In a chart recorder, paper comes down over the front of a drum and has to leave through the opening in the front panel. This part guides it out.

- Datum: the panel's front face, with heights from the case's underside.
- Drum: 28 mm across, its axis 24 mm behind the face and 131 mm up. Pins at its ends stand 1.5 mm proud.
- Opening: 190 mm wide, centred between the side walls, from 20 to 193 mm up.
- A frame round the opening stands 4 mm in front of the face; the paper must clear it.
- Side walls: 188 mm apart, 1.5 mm thick. Each has an upright slot 2 x 12.5 mm, centred 8 mm behind the face and 118 mm up. The walls are screwed together across the part afterwards.
- The paper must not snag, and users reach in to tear it off.
- 300 a year.

The paper needs a surface that starts close to the drum's front and ends outside the frame. One bend does it: an upright strip from 124 down to 109 mm, then a lip that slopes about 30 degrees below level and ends 6 mm in front of the face, 2 mm past the frame. The top edge stays 2.8 mm from the drum, so the pins pass. The strip's back stands 1.25 mm in front of the drum's foremost line, so a free end would drop behind it: whoever loads a chart, or tears one off above the strip, leads the end over the top edge by hand.

The sheet is 187.5 mm wide, a slip fit between the walls. A 12 mm tab at each end enters its slot and is trapped when the walls are joined, so the part needs no screws.

It is 1.5 mm steel, laser-cut and folded. Tumbling rounds all edges before painting, because both paper and fingers run over them.

The model, in CadQuery:

```python
"""Platen."""

import math
import cadquery as cq

SHEET = 1.5
BEND_R = 1.5
BAY_W = 188
TAB_W, TAB_L, TAB_PLAY = 12, 2, 0.5
PLATEN_Y, PLATEN_Z, PLATEN_TAB, PLATEN_LIP = 8, (109, 124), 118, (-6, 101)  # its lip leads the written chart out at the front

# the lip runs down to the front; the sheet's sides lie half a thickness off its middle line
half = SHEET / 2
turn = math.atan2(PLATEN_Y - PLATEN_LIP[0], PLATEN_Z[0] - PLATEN_LIP[1])
dy, dz = half * math.cos(turn), half * math.sin(turn)
mitre = half * math.tan(turn / 2)
inside = (PLATEN_Y - half, PLATEN_Z[0] + mitre)
outside = (PLATEN_Y + half, PLATEN_Z[0] - mitre)

platen = (
    cq.Workplane("YZ")
    .polyline([
        (PLATEN_Y + half, PLATEN_Z[1]),
        outside,
        (PLATEN_LIP[0] + dy, PLATEN_LIP[1] - dz),
        (PLATEN_LIP[0] - dy, PLATEN_LIP[1] + dz),
        inside,
        (PLATEN_Y - half, PLATEN_Z[1]),
    ])
    .close()
    .extrude((BAY_W - TAB_PLAY) / 2, both=True)
    .edges(cq.selectors.NearestToPointSelector((0, *inside)))
    .fillet(BEND_R)
    .edges(cq.selectors.NearestToPointSelector((0, *outside)))
    .fillet(BEND_R + SHEET)
)

# A tab at each end of a sheet that spans the paper bay.
tab = cq.Workplane("XY").box(BAY_W + 2 * TAB_L, SHEET, TAB_W).translate((0, PLATEN_Y, PLATEN_TAB))

result = platen.union(tab)
```
